A universal joint has two crossing axes: a shaft that turns in a yoke and a pin that carries a fork. Design the body that joins them at their crossing point, which is the datum.

- Shaft: 25 mm js5, pushed through by hand. It has a 16.03 mm cross hole for the pin and a 7 mm hole at 45° to the shaft axis.
- Pin: 16 mm h5, at right angles to the shaft, slid in at assembly and held from turning and sliding. It has a 15 mm neck, 8 mm wide, at mid-length.
- Fork: slot 38 mm wide, its bottom 60 mm from the pin axis, swinging up to 35° each way.
- A bronze-backed washer, 30 × 16.2 × 1.5 mm, lies on each side between body and fork. Total end play is about 0.4 mm.
- Seals begin 78 mm along the shaft from the centre.
- Load: 12 kN in work, 35 kN in a rare overrun.
- 240 a year.

The pin's hole leaves just 4.5 mm of the 25 mm shaft on either side, so the body has to back the shaft there. That calls for a close bore and strong steel: 42CrMo4, turned, with an H7 bore 108 mm long.

The outside is 70 mm across around the pin and tapers to 50 mm at the ends, which keeps it clear of the fork's slot bottom in full swing. Two flats bring it to 36.6 mm. Each has a recess 1 mm deep that holds a washer in place. With 0.5 mm of each washer standing proud, 38 - 36.6 - 1.0 leaves the 0.4 mm of play, of which the washers' glue takes 0.1 mm.

The pin hole is within 0.03 mm of position to the bore, so that the pin passes block and shaft together. An M6 set screw locks the pin at its neck. Its hole leans 45°, out of the fork's slot, where a straight driver reaches it.

The part in CadQuery (millimetres):

```python
"""Cross block."""

import cadquery as cq

SHAFT_D = 25  # ground js5, a push fit in the block's H7 bore, so that the block backs it at its cross holes; it goes in with MoS2 paste
BLOCK_L, BLOCK_D, BLOCK_END_D, BLOCK_WAIST = 108, 70, 50, 44
PIN_D = 16
PIN_SEAT = PIN_D + 0.03  # the pin is h5 and slides in by hand; its set screw takes up the play
PIN_NECK = 15
PIN_LOCK_TURN, PIN_LOCK_L, PIN_LOCK_WAY = 45, 25, 7  # it leans out of the fork's gap, where a straight driver reaches it
FORK_GAP = 38
THRUST_WASHER, THRUST_SINK = (30, PIN_D + 0.2, 1.5), 1  # bonded in a recess of the block; it closes the inner side of the needle bearings in the fork
THRUST_RECESS = THRUST_WASHER[0] + 0.25
FORK_PLAY = 0.4  # along the pin; the washers' two bond lines take 0.1 of it
BLOCK_W = FORK_GAP - 2 * (THRUST_WASHER[2] - THRUST_SINK) - FORK_PLAY


def inner(d, z0, z1, c=0.5):
    return [(d + 2 * c, z0), (d, z0 + c), (d, z1 - c), (d + 2 * c, z1)]


def both_ends(half):
    return [(d, -z) for d, z in half[::-1]] + half


BLOCK_OUTSIDE = both_ends([(BLOCK_D, BLOCK_WAIST / 2), (BLOCK_END_D, BLOCK_L / 2)])
BLOCK_BORE = inner(SHAFT_D, -BLOCK_L / 2, BLOCK_L / 2, 1)
PIN_LOCK_TOP = PIN_NECK / 2 + PIN_LOCK_L

pin_lock = (
    cq.Workplane("XY")
    .circle(3)
    .extrude(PIN_LOCK_TOP)
    .union(cq.Workplane("XY", origin=(0, 0, PIN_LOCK_TOP)).circle(PIN_LOCK_WAY / 2).extrude(PIN_LOCK_TOP))
    .rotate((0, 0, 0), (0, 1, 0), PIN_LOCK_TURN)
)

block = (
    cq.Workplane("XZ")
    .polyline([(d / 2, z) for d, z in BLOCK_OUTSIDE + BLOCK_BORE[::-1]])
    .close()
    .revolve(360, (0, 0, 0), (0, 1, 0))
    .intersect(cq.Workplane("XY").box(BLOCK_D + 2, BLOCK_W, BLOCK_L + 2))
    .faces(">Y")
    .workplane(origin=(0, 0, 0))
    .cboreHole(PIN_SEAT, THRUST_RECESS, THRUST_SINK)
    .faces("<Y")
    .workplane(origin=(0, 0, 0))
    .hole(THRUST_RECESS, THRUST_SINK)
    .edges("%CIRCLE")
    .edges(cq.selectors.RadiusNthSelector(0))
    .chamfer(0.5)
    .cut(pin_lock)
)

result = block
```
